A pinion overhangs the front of a worm gearbox, and this part supports it close behind the teeth. It also carries the wheel shaft's front bearing, on the same axis, and must shift both sideways by up to 0.2 mm when turned in its bore. The wheel shaft's other bearing sits in a rear hub with the same offset, which is turned until its mark stands alike.

From the gearbox's middle plane, outwards, in mm: the housing's Ø100 bore ends at a seat at 42. A clamping ring, bored Ø108.2 to 46 and Ø94.2 to 55, presses the part on that seat; its step is 3.9 deep. Wheel bearing 68 × 15 from 24, shim 0.5, seal 62 × 7. Pinion bearing 62 × 14 from 83.5, a 2 mm circlip, seal 62 × 7. The pinion's teeth begin at 117.

The pinion bearing brings 10 kN sideways, the wheel bearing up to 3.1 kN of thrust. Oil behind the inner seal, dust outside. We build 1,500 a year.

Two bearings that must stay in line at every setting belong in one piece. I turn it from thick C45 tube: spigot, rim and barrel on one axis, all bearing and seal seats on a second axis 0.2 mm away.

The barrel is 70 mm outside, which leaves 3.8 mm at the thinnest place round the pinion bearing; steel keeps that thin wall stiff. At the barrel's root, 10 kN on a lever of 35.5 mm gives 355 N m and about 14 MPa. A 3 mm fillet eases the corner.

No screws go through the part. Its 4 mm rim stands 0.1 mm proud of the ring's step and takes the clamping force, so both rim faces are held to ±0.015 mm. The spigot has an O-ring groove. The nose ends at 107 mm, 10 mm short of the teeth. A 4 mm hole in the face shows the high point and takes the setting spanner.

The part in FreeCAD (millimetres):

```python
"""Snout. One piece from the spigot to the nose: it carries the wheel's front bearing and the pinion's, in line at every setting."""

import math
import FreeCAD as App
import Part
from FreeCAD import Vector


def tan(degrees):
    return math.tan(math.radians(degrees))


ECCENTRIC = 0.2  # bores of snout and rear hub off their spigots, high point up: turning both sets the worm's backlash, without steps
EDGE = 0.5  # lead-in and broken edge
ROOT = -0.5  # a negative corner size is a radius
SLIP = 0.02  # play of a spigot, off the shaft
DRILL_POINT = 140
GLAND_DEPTH = 1.5
GLAND_WIDTH = 2.8
OUTPUT_BEARING = (40, 68, 15)  # 7008
SNOUT_BEARING = (35, 62, 14)
OUTPUT_SEAL = (38, 62, 7)  # its track lies under the bearing's bore, so that the inner ring passes clear
SHIM = (55, 68, 0.5)
SNOUT_CLIP = (65, 2, 2.15, 5.5)  # DIN 472 62
HALF_WIDTH = 55
MAIN_BORE = 100
FLANGE_SEAT = 42
FLANGE_D = 130
HUB_FACE_D = 94
RIM_D, RIM_TOP = 108, 46  # the rim, which the clamping ring presses on the housing's seat
FLANGE_GLAND = 35
BEARING_AT = 24
SHIM_AT = BEARING_AT + OUTPUT_BEARING[2]
SEAL_AT = SHIM_AT + SHIM[2]
SEAL_END = SEAL_AT + OUTPUT_SEAL[2]
MARK_R, MARK_D, MARK_DEPTH = 42, 4, 6  # at the high point; takes the pin of the setting spanner
SNOUT_D, SNOUT_END, SNOUT_BORE, SNOUT_FILLET = 70, 107, 50, 3
SNOUT_BEARING_AT = 83.5
SNOUT_CLIP_AT = SNOUT_BEARING_AT + SNOUT_BEARING[2]
HUB_SPIGOT = [(MAIN_BORE - SLIP, BEARING_AT, 1), (MAIN_BORE - SLIP, FLANGE_SEAT, ROOT), (RIM_D, FLANGE_SEAT, 0.3)]
HUB_FACE = [(RIM_D, RIM_TOP, EDGE), (HUB_FACE_D, RIM_TOP, -0.8), (HUB_FACE_D, HALF_WIDTH, EDGE)]
HUB_SEATS = [
    (OUTPUT_BEARING[1], BEARING_AT, EDGE), (OUTPUT_BEARING[1], SEAL_AT), (OUTPUT_SEAL[1], SEAL_AT, EDGE),
    (OUTPUT_SEAL[1], SEAL_END, ROOT), (SNOUT_BORE, SEAL_END, EDGE)]
SNOUT_BARREL = [(SNOUT_D, HALF_WIDTH, -SNOUT_FILLET), (SNOUT_D, SNOUT_END, 1)]
SNOUT_SEAT = [(SNOUT_BORE, SNOUT_BEARING_AT, EDGE), (SNOUT_BEARING[1], SNOUT_BEARING_AT, ROOT), (SNOUT_BEARING[1], SNOUT_END, EDGE)]
FLANGE_GROOVE = (MAIN_BORE - 2 * GLAND_DEPTH, FLANGE_GLAND, GLAND_WIDTH)


def half_section(corners):
    """Half the section of a turned shape, with its chamfers and radii. Corners that have a size must be square."""
    points = [Vector(c[0] / 2, 0, c[1]) for c in corners]
    ends = []
    for i, corner in enumerate(corners):
        p = points[i]
        size = abs(corner[2]) if len(corner) == 3 else 0
        u = (points[i - 1] - p).normalize() * size
        v = (points[(i + 1) % len(points)] - p).normalize() * size
        ends.append((p + u, p + v))
    edges = []
    for i, corner in enumerate(corners):
        start, end = ends[i]
        edges.append(Part.LineSegment(ends[i - 1][1], start).toShape())
        if len(corner) == 3:
            if corner[2] > 0:
                edges.append(Part.LineSegment(start, end).toShape())
            else:
                middle = points[i] + (start + end - points[i] * 2) * (1 - math.sqrt(0.5))
                edges.append(Part.Arc(start, middle, end).toShape())
    return Part.Face(Part.Wire(edges))


def turned(corners):
    return half_section(corners).revolve(Vector(0, 0, 0), Vector(0, 0, 1), 360)


def groove(floor, z, width, depth=2):
    """Cutter for a groove in a shaft; a negative depth gives one in a bore."""
    top = floor + 2 * depth
    return turned([(floor, z), (top, z), (top, z + width), (floor, z + width)])


def drilled(d, depth):
    """A blind hole down from z = 0, ending in the drill's point."""
    return turned([(0, 0), (d, 0), (d, -depth), (0, -depth - d / 2 / tan(DRILL_POINT / 2))])


def eccentric_hub(outside, inside):
    """Spigot, rim and outside on the Z axis; bearing seat, seal seat and the further bores off it by ECCENTRIC, towards +Y."""
    end = inside[-1][1]
    hub = turned([(0, BEARING_AT), *HUB_SPIGOT, *HUB_FACE, *outside, (0, end)])
    hub = hub.cut(groove(*FLANGE_GROOVE))
    # a wide ring with the bores in it: what it shares with the hub is the bored hub
    bored = turned([(FLANGE_D, BEARING_AT), *HUB_SEATS, *inside, (FLANGE_D, end)])
    hub = hub.common(bored.translated(Vector(0, ECCENTRIC, 0)))
    return hub.cut(drilled(MARK_D, MARK_DEPTH).translated(Vector(0, MARK_R, HALF_WIDTH)))


snout = eccentric_hub(SNOUT_BARREL, SNOUT_SEAT)
snout = snout.cut(Part.makeCylinder(SNOUT_CLIP[0] / 2, SNOUT_CLIP[2], Vector(0, ECCENTRIC, SNOUT_CLIP_AT)))

result = snout.removeSplitter()
Part.show(result)
```
